- Tilting housing for a drone's cameras, from 90 degrees down to 20 up. Datum: the middle of the tilt axis; left and right as seen from the front; mm.
- It hangs between cheeks 38 apart, under a roof 44 above the axis.
- Right: a motor's rotor, 23 in diameter, seats 11.5 from the middle on three M2 screws at 5 radius. Leads pass its centre in a 5 mm bush.
- Left: a 16 × 5 ball bearing, outer face at 18.2.
- A fixed 3 mm pin in the left cheek, 14 above the axis, reaches in to 16 from the middle and must end the travel.
- Front: a lens plate 22 ahead, two M2 screws at ±13.5, 5.5 below the axis. Behind it: a 27 mm lens 10 above, with a 17 square core 14 deep; two 10 mm lenses at ±7.5, 16 below.
- Controller inside: 17 × 32 × 4, its corners rounded to 2. Total heat 4 W.
- Rain; 40 a year.

Four watts in a closed housing have to leave through its walls, so the head is its own heat sink, milled from 6061. The controller is bonded to a 2 mm back wall, and the lens plate is screwed hard against the front.

Outside it is a ball of 31 mm radius with a short snout, so it turns freely under the roof. The sides are flat and 36.4 mm apart, which leaves 0.8 mm to each cheek.

The front is hollowed in steps: 8 mm deep for the lenses, then a 19 mm wide room for camera core and controller. Motor and bearing seats are bored from the sides. The bearing's seat is 16.03 mm, so the bearing slips in by hand and retaining compound holds it.

A curved groove, 3.6 mm wide, takes the pin, and its ends are the stops. The metal left round the seats is pocketed from both sides down to 1.2 mm skins, 1.1 mm at the outer rim, to lighten what the motor has to swing.

Rain would creep under a lens plate that lay dry on the front under two screws, and the motor's hollow centre, its three screw holes and the bearing all open into the room. So the plate is bedded on a thin bead of neutral-cure silicone, on a land at least 2 mm wide. Drawn down to a film of 0.1 mm on some 390 mm², at 0.2 W/mK, the silicone would cost 5 K even if all 4 W crossed it.

Soft neutral-cure silicone, put in through the bearing's seat while that is still open, fills the bush round the leads at its inner end and covers the three screw heads beside it. The leads can still twist in the motor's hollow centre. The bearing is ordered with rubber seals on both sides, which fit within its 5 mm, and retaining compound closes the joints at both its rings.

The part in build123d (millimetres):

```python
"""Camera head. A ball with flat sides and a snout toward -y. The tilt motor lies in its right side (+x), a bearing in its left.
It is the heat sink of the cameras, and of the controller, which is bonded to its back wall with thermal adhesive.
Silicone under the lens plate, round the leads and over the rotor's screw heads keeps rain out."""

import math
from build123d import *

def sin(degrees):
    return math.sin(math.radians(degrees))


def cos(degrees):
    return math.cos(math.radians(degrees))


def polar(radius, degrees):
    return radius * cos(degrees), radius * sin(degrees)


def ring(radius, count, start=0):
    return [polar(radius, start + 360 * k / count) for k in range(count)]


CLEAR = {2: 2.4, 2.5: 2.9, 3: 3.4, 4: 4.5, 5: 5.5, 6: 6.6, 8: 9}
BOND = 0.1  # on the diameter of a bonded seat
SLOT_W = 38
TILT_D = 23
TILT_STATOR_H = 3.5
TILT_ROTOR_H = 4
TILT_ROTOR_HOLES = ring(5, 3, 30)
BALL_R = 31
BALL_W = SLOT_W - 1.6
BALL_BACK = 24
FACE_Y = 22
THERMAL_Z = 10
THERMAL_D = 27
DAY_Z = -16
FACE_SCREWS = [(13.5, -5.5), (-13.5, -5.5)]
BEARING_D = 16
BEARING_W = 5  # with rubber seals on both sides
BEARING_SEAT = BEARING_D + 0.03  # bored, for retaining compound
TILT_RANGE = (-90, 20)
TILT_STOP_D = 3
TILT_STOP_R = 14
TILT_GROOVE_W, TILT_GROOVE_DEPTH = 3.6, 3


def face_outline():
    with BuildSketch() as outline:
        with Locations((0, THERMAL_Z)):
            Circle(17.5)
        with Locations((0, -12)):
            RectangleRounded(34, 25, 7)
    return outline.sketch


RIGHT, LEFT = Plane.YZ.location, Rot(0, 0, 180) * Plane.YZ.location
TILT_FLOOR = SLOT_W / 2 - TILT_STATOR_H - TILT_ROTOR_H
HEAD_WALL, HEAD_ROOM = 2, 26
LENS_ROOM, DAY_SLOT, LENS_DEPTH, FACE_TAPPED = 2, (30, 13), 8, 6.5
HEAD_POCKETS, HEAD_POCKET_R = [(47, 1.5, 15), (38, 0, HEAD_ROOM - 4)], 7.5  # height, middle and floor of the room behind the lenses
HEAD_SKIN, SIDE_POCKET_R, SIDE_CORNER = 1.2, 24, 2.3  # a pocket behind each cheek of the yoke lightens the head
SIDE_FLOOR = TILT_FLOOR - HEAD_WALL + HEAD_SKIN
HEAD_BUSH_D = 5


def tilt_groove(width):
    play = math.degrees((TILT_GROOVE_W - TILT_STOP_D) / 2 / TILT_STOP_R)
    with BuildSketch() as outline:
        with BuildLine(mode=Mode.PRIVATE) as groove:
            CenterArc((0, 0), TILT_STOP_R, 90 + TILT_RANGE[0] + play, TILT_RANGE[1] - TILT_RANGE[0] - 2 * play)
        SlotArc(groove.edge(), width)
    return outline.sketch


def side_pocket(seat, grooved=False):
    """Leaves a skin toward the lenses and the back, and round the seat and the stop's groove."""
    inset = HEAD_SKIN + SIDE_CORNER
    front, back = LENS_DEPTH - FACE_Y + inset, BALL_BACK - inset
    with BuildSketch() as outline:
        Circle(SIDE_POCKET_R - SIDE_CORNER)
        with Locations(((front + back) / 2, 0)):
            Rectangle(back - front, 2 * BALL_R, mode=Mode.INTERSECT)
        Circle(seat / 2 + inset, mode=Mode.SUBTRACT)
        if grooved:
            add(tilt_groove(TILT_GROOVE_W + 2 * inset), mode=Mode.SUBTRACT)
        offset(amount=SIDE_CORNER)
    return outline.sketch


with BuildPart() as part:
    Sphere(BALL_R, rotation=(0, 90, 0))
    Box(BALL_W, 2 * BALL_R, 2 * BALL_R + 2, mode=Mode.INTERSECT)
    extrude(Plane.XZ * face_outline(), amount=FACE_Y, dir=(0, -1, 0))
    with Locations((0, (BALL_BACK - FACE_Y) / 2)):
        Box(2 * BALL_R, BALL_BACK + FACE_Y, 3 * BALL_R, mode=Mode.INTERSECT)
    with BuildSketch(Plane.XZ.offset(FACE_Y)):
        with Locations((0, THERMAL_Z)):
            Circle(THERMAL_D / 2 + LENS_ROOM)
        with Locations((0, DAY_Z)):
            SlotOverall(*DAY_SLOT)
    extrude(amount=-LENS_DEPTH, mode=Mode.SUBTRACT)
    for height, middle, floor in HEAD_POCKETS:
        with BuildSketch(Plane.XZ.offset(FACE_Y)):
            with Locations((0, middle)):
                RectangleRounded(2 * (TILT_FLOOR - HEAD_WALL), height, HEAD_POCKET_R)
        extrude(amount=-FACE_Y - floor, mode=Mode.SUBTRACT)
    with Locations(RIGHT * Pos(0, 0, BALL_W / 2)):
        CounterBoreHole((HEAD_BUSH_D + BOND) / 2, TILT_D / 2 + 0.5, BALL_W / 2 - TILT_FLOOR, BALL_W / 2)
        with Locations(*TILT_ROTOR_HOLES):
            Hole(CLEAR[2] / 2, BALL_W / 2)
    with Locations(LEFT * Pos(0, 0, BALL_W / 2)):
        CounterBoreHole(BEARING_D / 2 - 1, BEARING_SEAT / 2, BEARING_W, BALL_W / 2)
    extrude(Plane.YZ.offset(-BALL_W / 2) * tilt_groove(TILT_GROOVE_W), amount=TILT_GROOVE_DEPTH, dir=(1, 0, 0), mode=Mode.SUBTRACT)
    for side, pocket in ((1, side_pocket(TILT_D + 1)), (-1, side_pocket(BEARING_D, grooved=True))):
        extrude(Plane.YZ.offset(side * SIDE_FLOOR) * pocket, amount=BALL_W, dir=(side, 0, 0), mode=Mode.SUBTRACT)
    with Locations(*[Location((x, -FACE_Y, z), (90, 0, 0)) for x, z in FACE_SCREWS]):
        Hole(2 / 2, FACE_TAPPED)

result = part.part
```
